Hospital technicians must be able to change a robot's worn tyre on site without opening the wheel's bearings. Design the ring between tyre and hub. Datum: the hub flange's outer face.

- Tyre: polyurethane on a steel band, 45 mm wide, bore 169.7 mm, pressed on in the workshop.
- Hub: flange 176 mm across and 11 mm thick, with six M5 threads on a 156 mm circle. A pilot of 141.9 mm runs from 0 to 10 mm; beyond that the hub is 141 mm across, up to 39 mm.
- Access is from outboard only. A frame plate stands at 56 mm. Its arch, 210 mm wide, lets the 200 mm tyre out once the deck is jacked up, the cover sheet outside the plate is taken off and the tie across the arch, at 50 mm, is unscrewed.
- Load 3 kN on the tyre, torque up to 129 N m.
- The ring may stick after years of wet floors.
- 80 a year.

The ring has to hold a press fit outside and still slide off by hand inside. I turn it from 6061 tube, tyre seat and bore in one chucking so the tyre runs true.

The seat is 170.08 mm, 0.38 mm over the band's bore. Pressing the tyre on squeezes the ring, by my estimate 0.1 to 0.2 mm. So the bore is made 142.2 mm, which should leave about 0.1 mm on the 141.9 mm pilot. That is to be measured on the first pair.

The wall is 14 mm, enough for six 5.5 mm holes on the 156 mm circle with 10 mm counterbores. The counterbores are 10 mm deep, so the heads lie well inside the face and an M5 x 45 screw gets 10 mm of thread in the hub. At peak torque each screw's share is 129/0.078/6 = 276 N.

Two M6 threads between the screw holes let jacking screws push against the flange if the ring sticks.

CAD program (CadQuery, mm):

```python
"""Wheel rim."""

import cadquery as cq

RIGHT, LEFT = -1, 1
SIDES = (RIGHT, LEFT)
CLEAR = {3: 3.4, 4: 4.5, 5: 5.5, 6: 6.6, 8: 9, 10: 11}  # ISO 273 clearance holes
TYRE_IN = 137
TYRE_W = 45
RIM_D = 170
RIM_BORE = 142
RIM_PCD = 156
RIM_SINK = 10
WHEEL_OUT = TYRE_IN + TYRE_W
RIM_SHRINK = 0.2
JACK_HOLES = [(0, s * RIM_PCD / 2) for s in SIDES]
JACK_THREAD = 15


def make_wheel_rim():
    """Comes off with its tyre after six screws, pushed by two M6 in its jacking threads if it sticks; hub, bearings and drive stay.
    Heights are distances from the robot's centre plane; the hub flange's outer face lies at TYRE_IN."""
    r = RIM_D / 2 + 0.04  # the tyre's band is pressed on; as bought, its bore is 0.3 smaller than RIM_D
    bore = (RIM_BORE + RIM_SHRINK) / 2  # the band closes it by 0.11 to 0.19, which leaves 0.11 or more on the hub's pilot
    return (
        cq.Workplane("XZ")
        .polyline([(bore + 1, TYRE_IN), (r, TYRE_IN), (r, WHEEL_OUT - 0.5), (r - 0.5, WHEEL_OUT), (bore, WHEEL_OUT), (bore, TYRE_IN + 1)])
        .close()
        .revolve(360, (0, 0), (0, 1))
        .faces(">Z")
        .workplane(origin=(0, 0, WHEEL_OUT))
        .polarArray(RIM_PCD / 2, 0, 360, 6)
        .cboreHole(CLEAR[5], 10, RIM_SINK)
        .faces(">Z")
        .workplane(origin=(0, 0, WHEEL_OUT))
        .pushPoints(JACK_HOLES)
        .cboreHole(6, CLEAR[6], TYRE_W - JACK_THREAD)
    )


result = make_wheel_rim()
```
